- Job: carries the flux of a 250/5 A measuring transformer between one primary conductor and a 50-turn secondary.
- Duty: 50 Hz. The secondary must generate 0.8 V in normal metering, where accuracy is class 0.5, and 2.4 V at the heaviest load, where the steel may reach 1.7 T.
- Neighbours: insulating caps over both ends, then wire and tape all round. These are already taken off the room below.
- Room for the steel, about the conductor's axis: bore at least 51 mm, outside at most 61.4 mm, length at most 34 mm.
- Mass matters, as the transformer may hang on the bar.
- 50,000 a year.

The heaviest load sets the section: 2.4/(4.44 x 50 x 50 x 1.7) = 127 mm² of iron, rounded up to 128. At 0.8 V the same section runs at only 0.56 T, well below saturation.

A ring wound from one strip keeps the flux along the grain and has no air gap, which class 0.5 would not forgive. The strip is spot-welded at its ends and annealed to undo the strain of winding, then left uncut.

The radial room is nearly filled: 51.5 mm bore and 61 mm outside give 4.75 mm of build. With about 96 % steel in the build, 128 mm² needs a 28 mm wide strip. Staying close to the conductor keeps the path at 177 mm, so magnetising current stays low. The core weighs 128 mm² x 177 mm x 7.65 g/cm³ = 173 g.

The model, in FreeCAD:

```python
"""Core."""

import FreeCAD as App
import Part
from FreeCAD import Vector

CORE_ID, CORE_OD, CORE_W = 51.5, 61, 28
bore = CORE_ID
outside = CORE_OD
width = CORE_W

base = Vector(0, 0, -width / 2)
core = Part.makeCylinder(outside / 2, width, base)
result = core.cut(Part.makeCylinder(bore / 2, width, base))

Part.show(result)
```
